This finger guides patch cords and carries a hinged cover; turned over, it also makes the lower row. Pitch 44.45 mm. Datum: the panel's front face and the line of its ears' outer edge.

Panel: 2.5 mm steel, a 4.8 hole 13.2 inside the line, open from behind. Its edge folds back 2 inside the line, to 7.5 behind the face.

Cover clips, 23 wide, sit midway between fingers. They snap onto 7 mm pins with flats 6 apart, facing the line; axis 145.5 forward, 8 inside. The 1.5 mm cover's back lies 8.4 in front of the axis, its edge 6 outside it. That edge swings over the axis and down behind; the finger stops it at 215°.

Cords of 7.5 enter between the tips and must stay in with the cover off. They push 10 N toward the line, up to 106 out. The panel tilts 0.7°; stay within 0.4 of the line.

Indoors, UL 94 V-0, 400,000 yearly.

V-0 and this volume point to moulded PC-ABS. The arm is a channel with 2.4 mm walls, open to the outside, so the bundle lies on its rounded side. It is 19 mm deep at the root and about 12 mm further out. Just beyond the screw boss the stress is 10 × 89 / 265 = 3.4 MPa.

One 4.2 × 16 thread-forming screw holds it, and a lug over the folded edge stops it turning. The outer edge falls 1 mm to a knee at 100 mm, as room for tilt and bending; I estimate 1 mm too little. The tilt takes 100 × tan 0.7° = 1.2 mm there, and 10 N at 106 mm bends the arm by about 0.7 mm at a modulus of 2,500 MPa. But the cords push for years, and PC-ABS creeps; at a creep modulus of about 1,500 MPa the arm bends 0.7 × 2,500 / 1,500 = 1.2 mm. That makes 2.4 mm, against 1 + 0.4 = 1.4 mm. Before the finger is made, the knee must fall 2.2 mm instead of 1, and the edge beyond it slope 4° instead of 6°, so that the stop keeps its face. The arm, then a little shallower, bends 0.1 mm more, which leaves the knee 2.5 - 2.2 = 0.3 mm over the line.

The pins end 9 mm from the next finger's, so a cord passes. Between them a bar 20.6 mm long, with coned ends, centres the clips. Behind the pins a notch clears the cover's edge, and its far wall is the stop at 215 degrees.

Below the notch two curved horns leave 2.5 mm to the neighbour's. They spring aside for a cord and close behind it.

The model, in FreeCAD:

```python
"""Finger."""

import FreeCAD as App
import Part
from FreeCAD import Vector
from math import cos, radians, sin, tan

UNIT = 44.45
BEND_R = 1.25
FLANGE_DROP = 2
FLANGE_D = 7.5
COVER_T = 1.5
PIN_Y, PIN_DROP, COVER_OFF = -145.5, 8, 8.4  # the axis, and from there to the cover's back
PIN_D, PIN_FLATS, PIN_GAP = 7, 6, 9  # a cord passes freely between the ends of two pins
UPRIGHT, OPEN = 180, 215  # the detent and the stop
STOP_ARM = 9.8  # the stop meets the cover's face this far along it from the axis, so that it presses the pins into their seats
PITCH = UNIT
FINGER_W, WALL, DRAFT = 11, 2.4, 1
ROOT_H, ARM_H, BELLY_Y, KNEE_Y, KNEE_R, SLOPE = 19, 13, -70, -100, 60, 6
KNEE_DROP = 1
RIM_R = 0.8
BELLY_R, CORE_R = 3, 1
FOOT_W, FOOT_H, FOOT_T, FOOT_R = 17, 20.5, 2.8, 2  # the foot under the lug
SCREW_D = 4.2
SCREW_DROP = 13.2
PILOT_D = 3.4
PILOT_L = 15
PILOT_LEAD = 1
NOTCH_DROP, NOTCH_DRAFT, NOTCH_R = 20, 3, 1.5  # the arm ends early, at a notch that the cover's edge swings through
DIP_Y, NECK_T, NECK_R, HOOK_BACK = -113, 5, 4, 1  # neck under the notch, and hook that rises from it
BAR_D, BAR_L, CONE_L, PIN_END = 8, 20.6, 1.3, 0.6  # the bar's coned ends lead a clip onto the pins
PIN_CORE, PIN_CORE_X = (8.5, 2), 11.5
HORN_Y, HORN_H, HORN_CURL, CORD_GAP = -116, 5, 25, 2.5  # two springy horns keep the cords behind the cover's swing
HORN_Z = -NOTCH_DROP - 0.5
HORN_R = (PITCH - CORD_GAP - WALL) / 2


def on_stop(arm):
    """The point (y, z) of a finger that the open cover's face meets, so far along it from the hinge axis."""
    face, lean = COVER_OFF + COVER_T, radians(OPEN - UPRIGHT)
    return PIN_Y + face * cos(lean) + arm * sin(lean), arm * cos(lean) - face * sin(lean) - PIN_DROP


def on_slope(y):
    """The point (y, z) of a finger's rims, beyond the knee."""
    return y, (y - KNEE_Y) * tan(radians(SLOPE)) - KNEE_DROP


def outline(points, radii):
    """A closed wire with a radius at each corner, or 0 for a sharp one."""
    bends = []
    for i, (point, radius) in enumerate(zip(points, radii)):
        back = (points[i - 1] - point).normalize()
        ahead = (points[(i + 1) % len(points)] - point).normalize()
        half = back.getAngle(ahead) / 2
        reach = radius / tan(half)
        middle = point + (back + ahead).normalize() * (radius / sin(half) - radius)
        bends.append((point + back * reach, middle, point + ahead * reach))
    edges = []
    for i, (start, middle, end) in enumerate(bends):
        if radii[i] > 0:
            edges.append(Part.Arc(start, middle, end).toShape())
        edges.append(Part.LineSegment(end, bends[(i + 1) % len(bends)][0]).toShape())
    return Part.Wire(edges)


def rounded(points, corners):
    """A polygon with some corners rounded, each given as (point, radius)."""
    radii = dict(corners)
    return Part.Face(
        outline([Vector(-FINGER_W, y, z) for y, z in points], [radii.get(point, 0) for point in points])
    )


def tapered(y, width, length, depth, radius=0):
    """A block that narrows by the draft from z = 0 down, its upright edges rounded."""
    wires = []
    for z, inset in ((0, 0), (-depth, depth * tan(radians(DRAFT)))):
        dx, dy = width / 2 - inset, length / 2 - inset
        points = [
            Vector(-dx, y - dy, z),
            Vector(dx, y - dy, z),
            Vector(dx, y + dy, z),
            Vector(-dx, y + dy, z),
        ]
        wires.append(outline(points, [max(radius - inset, 0)] * 4))
    return Part.makeLoft(wires, True, True)


def side_edges(shape, y, z):
    """The edge on each side of a shape whose middle is nearest to (y, z)."""
    return [
        min(shape.Edges, key=lambda e: e.CenterOfMass.distanceToPoint(Vector(x, y, z)))
        for x in (-FINGER_W, FINGER_W)
    ]


def rod(diameter, length, chamfer):
    """A rod on the hinge axis, with chamfered ends."""
    cylinder = Part.makeCylinder(
        diameter / 2, length, Vector(-length / 2, PIN_Y, -PIN_DROP), Vector(1, 0, 0)
    )
    return cylinder.makeChamfer(chamfer, [e for e in cylinder.Edges if e.isClosed()])


NOTCH_Y, STOP_Z = on_stop(STOP_ARM)


def make_notch():
    """The room between a finger's hook and its stop; the bar is cut back for it."""
    hook_y, lean = PIN_Y + HOOK_BACK, tan(radians(NOTCH_DRAFT))
    corners = [(NOTCH_Y - (NOTCH_DROP + STOP_Z) * lean, -NOTCH_DROP), (hook_y, -NOTCH_DROP)]
    side = rounded(
        [on_stop(2 * STOP_ARM), (NOTCH_Y, STOP_Z), *corners, (hook_y - NOTCH_DROP * lean, 0)],
        zip(corners, (NECK_R, NOTCH_R)),
    )
    low, high = -NOTCH_DROP - 1, NOTCH_DROP - 1
    low_x = (FINGER_W - 0.5) / 2
    high_x = low_x + (high - low) * lean
    wedge = Part.Face(
        Part.makePolygon(
            [
                Vector(-low_x, 0, low),
                Vector(low_x, 0, low),
                Vector(high_x, 0, high),
                Vector(-high_x, 0, high),
                Vector(-low_x, 0, low),
            ]
        )
    ).extrude(Vector(0, -8 * NOTCH_DROP, 0))
    return side.extrude(Vector(2 * FINGER_W, 0, 0)).common(wedge)


def horn_bow(width, z):
    """Both horns in plan: one bow through the neck, curled in at its ends so that a cord comes out again."""
    inner, outer = HORN_R - width / 2, HORN_R + width / 2
    c, s = cos(radians(HORN_CURL)), sin(radians(HORN_CURL))
    tip_x, tip_y = HORN_R * c - width / 2 * s, HORN_R * s + width / 2 * c
    arcs = [
        [(-outer * c, outer * s), (0, -outer), (outer * c, outer * s)],
        [(outer * c, outer * s), (tip_x, tip_y), (inner * c, inner * s)],
        [(inner * c, inner * s), (0, -inner), (-inner * c, inner * s)],
        [(-inner * c, inner * s), (-tip_x, tip_y), (-outer * c, outer * s)],
    ]
    return Part.Wire([Part.Arc(*[Vector(x, HORN_Y + y, z) for x, y in arc]).toShape() for arc in arcs])


def slot(x, length, width, z):
    """A slot's outline, lying along x."""
    dx, r = (length - width) / 2, width / 2
    a, b = Vector(x - dx, PIN_Y - r, z), Vector(x + dx, PIN_Y - r, z)
    c, d = Vector(x + dx, PIN_Y + r, z), Vector(x - dx, PIN_Y + r, z)
    return Part.Wire(
        [
            Part.LineSegment(a, b).toShape(),
            Part.Arc(b, Vector(x + dx + r, PIN_Y, z), c).toShape(),
            Part.LineSegment(c, d).toShape(),
            Part.Arc(d, Vector(x - dx - r, PIN_Y, z), a).toShape(),
        ]
    )


boss_end, neck, sill = -PILOT_L - WALL, -NOTCH_DROP - NECK_T, NOTCH_R / 3 - NOTCH_DROP
front = PIN_Y + HOOK_BACK - NECK_T
knees = [(KNEE_Y, -KNEE_DROP), (BELLY_Y, -ARM_H)]
nose = [on_slope(PIN_Y), (front + (neck + PIN_DROP) * tan(radians(DRAFT)), -PIN_DROP)]
dip = [(front, neck), (NOTCH_Y + WALL, neck), (DIP_Y, -ARM_H)]

# Arm: deepest at the root, falling from the knee on, and dipping under the notch
side = rounded(
    [(0, 0), knees[0], *nose, *dip, knees[1], (0, -ROOT_H)],
    zip(knees + dip, (KNEE_R, KNEE_R, NOTCH_R + NECK_T, NECK_R, NECK_R)),
)
top_x = FINGER_W / 2
low_x = top_x - (1 - neck) * tan(radians(DRAFT))
section = Part.Face(
    Part.makePolygon(
        [
            Vector(-top_x, 0, 0),
            Vector(top_x, 0, 0),
            Vector(low_x, 0, neck - 1),
            Vector(-low_x, 0, neck - 1),
            Vector(-top_x, 0, 0),
        ]
    )
).extrude(Vector(0, PIN_Y - BAR_D, 0))
finger = side.extrude(Vector(2 * FINGER_W, 0, 0)).common(section)
for y, z, radius in ((BELLY_Y / 2, -ROOT_H, BELLY_R), (KNEE_Y / 2, 0, RIM_R)):
    finger = finger.makeFillet(radius, side_edges(finger, y, z))

# Foot on the panel's face, and lug over its flange
foot_y = (FLANGE_D - FOOT_T) / 2
foot = tapered(foot_y, FOOT_W, FLANGE_D + FOOT_T, FOOT_H)
foot = foot.makeFillet(FOOT_R, side_edges(foot, foot_y, -FOOT_H))
foot_face = min(foot.Faces, key=lambda f: f.CenterOfMass.y)
foot = foot.makeFillet(RIM_R, foot_face.Edges + side_edges(foot, foot_y, 0))
flange = Part.makeBox(
    2 * FOOT_W, 2 * FLANGE_D, 2 * FOOT_H, Vector(-FOOT_W, 0, -FLANGE_DROP - 2 * FOOT_H)
)
flange = flange.makeFillet(
    BEND_R, [e for e in flange.Edges if abs(e.Vertexes[0].X - e.Vertexes[-1].X) > 1]
)
finger = finger.fuse(foot.cut(flange)).removeSplitter()

# Bar with coned ends, and on each side a hinge pin with two flats
flats = Part.makeBox(
    PITCH, 2 * PIN_D, PIN_FLATS, Vector(-PITCH / 2, PIN_Y - PIN_D, -PIN_DROP - PIN_FLATS / 2)
)
pins = rod(PIN_D, PITCH - PIN_GAP, PIN_END).common(flats)
bar = rod(BAR_D, BAR_L, CONE_L)
finger = finger.fuse(pins.fuse(bar)).cut(make_notch()).removeSplitter()

# Horns, which spring aside for a cord and close behind it
horn_low = WALL - 2 * HORN_H * tan(radians(DRAFT))
horns = Part.makeLoft([horn_bow(WALL, HORN_Z), horn_bow(horn_low, HORN_Z - HORN_H)], True, True)
horns = horns.makeFillet(
    RIM_R, [e for e in horns.Edges if abs(e.Vertexes[0].Z - e.Vertexes[-1].Z) < 0.1]
)
# The edges where the horns leave the neck
horn_roots = App.BoundBox(
    -FINGER_W / 2, HORN_Y - HORN_R - WALL, HORN_Z - HORN_H,
    FINGER_W / 2, HORN_Y - HORN_R + WALL, HORN_Z + 0.2,
)
finger = finger.fuse(horns).removeSplitter()
finger = finger.makeFillet(RIM_R, [e for e in finger.Edges if horn_roots.isInside(e.CenterOfMass)])

# The arm is cored by a channel, the root by a pocket over the screw boss, and each pin by a slot.
channel_l = boss_end - NOTCH_Y + 2 * NECK_R
bends = [(NOTCH_Y + 2.5 * WALL, sill), (DIP_Y - 1, WALL - ARM_H), (BELLY_Y, WALL - ARM_H)]
floor = rounded(
    [(0, WALL), (NOTCH_Y - NECK_T, WALL), (NOTCH_Y - NECK_T, sill), *bends, (0, WALL - ROOT_H)],
    [(bend, CORE_R) for bend in bends],
)
channel = tapered(
    boss_end - channel_l / 2, FINGER_W - 2 * WALL, channel_l, -neck, CORE_R
).common(floor.extrude(Vector(2 * FINGER_W, 0, 0)))
pocket = tapered(
    boss_end / 2, FINGER_W - 2 * WALL, PILOT_L - WALL, SCREW_DROP - SCREW_D, CORE_R
)
for core in (channel, pocket):
    edges = [e for e in core.Edges if e.BoundBox.ZMax < -PIN_DROP and abs(e.CenterOfMass.x) > 1]
    finger = finger.cut(core.makeFillet(WALL / 4, edges))

slot_depth = PIN_DROP + PIN_FLATS / 2 - WALL
slot_draft = 2 * slot_depth * tan(radians(DRAFT / 2))
for x in (-PIN_CORE_X, PIN_CORE_X):
    top = slot(x, *PIN_CORE, 0)
    bottom = slot(x, PIN_CORE[0] - slot_draft, PIN_CORE[1] - slot_draft, -slot_depth)
    finger = finger.cut(Part.makeLoft([top, bottom], True, True))

for d, depth, taper in ((PILOT_D, PILOT_L, DRAFT / 2), (SCREW_D, PILOT_LEAD, 30)):
    finger = finger.cut(
        Part.makeCone(
            d / 2,
            d / 2 - depth * tan(radians(taper)),
            depth,
            Vector(0, 0, -SCREW_DROP),
            Vector(0, -1, 0),
        )
    )

result = finger.removeSplitter()
Part.show(result)
```
